We need the seal between the two halves of an outdoor machine's housing. It keeps rain and a garden hose away from the electronics.

- The lower half has a groove in its flat rim. Its centre line is a rectangle of 244 × 438 mm with 47 mm corner radii.
- The groove is 4.5 mm wide at the mouth, about 4.4 mm at the bottom, and 2.7 mm deep.
- The upper half is a flat flange that closes on to the rim, plastic to plastic, drawn down by 14 screws up to 112 mm apart.
- The housing is opened for repairs, and the seal should go back in afterwards.
- It sees summer sun, frost in storage and fertiliser.

Quantity: 20,000 a year.

The flange closes flat on the rim, so groove depth alone sets the squeeze. A round cord of 3.5 mm in a 2.7 mm groove is squeezed by 0.8 mm, or 23%. That leaves some seal pressure where the plastic bows between screws 112 mm apart; whether it is enough there must be tested.

Rubber doesn't compress in volume, so it needs somewhere to go. The cord's section is 9.6 mm² and the groove's about 12 mm², so it fills 80% and the flange can still close.

The ring is pressed in one piece on the groove's own centre line, 244 × 438 mm with 47 mm corners. It has no joint to leak and lies in place without being stretched. Silicone stays elastic in frost and sun and can be refitted after a repair. The mould's parting line is kept off the top and bottom of the cord, where it seals.

The model, in FreeCAD:

```python
"""Rim gasket. A round cord, drawn unsqueezed in its groove."""

import math

import FreeCAD as App
import Part
from FreeCAD import Vector

TUB_W = 240
TUB_FRONT = -322
TUB_REAR = 112
TUB_CORNER = 45
TUB_L = TUB_REAR - TUB_FRONT
CORD = 3.5
GROOVE_OUT = 2


def rounded(width, length, radius):
    x, y = width / 2, length / 2
    xi, yi = x - radius, y - radius
    d = radius * math.sqrt(0.5)
    return Part.Wire([
        Part.makeLine(Vector(-xi, -y, 0), Vector(xi, -y, 0)),
        Part.Arc(Vector(xi, -y, 0), Vector(xi + d, -yi - d, 0), Vector(x, -yi, 0)).toShape(),
        Part.makeLine(Vector(x, -yi, 0), Vector(x, yi, 0)),
        Part.Arc(Vector(x, yi, 0), Vector(xi + d, yi + d, 0), Vector(xi, y, 0)).toShape(),
        Part.makeLine(Vector(xi, y, 0), Vector(-xi, y, 0)),
        Part.Arc(Vector(-xi, y, 0), Vector(-xi - d, yi + d, 0), Vector(-x, yi, 0)).toShape(),
        Part.makeLine(Vector(-x, yi, 0), Vector(-x, -yi, 0)),
        Part.Arc(Vector(-x, -yi, 0), Vector(-xi - d, -yi - d, 0), Vector(-xi, -y, 0)).toShape(),
    ])


path = rounded(TUB_W + 2 * GROOVE_OUT, TUB_L + 2 * GROOVE_OUT, TUB_CORNER + GROOVE_OUT)
first = path.Edges[0]
start = first.valueAt(first.FirstParameter)
direction = first.tangentAt(first.FirstParameter)
profile = Part.Wire([Part.makeCircle(CORD / 2, start, direction)])
gasket = path.makePipeShell([profile], True, False)

result = gasket
Part.show(result)
```
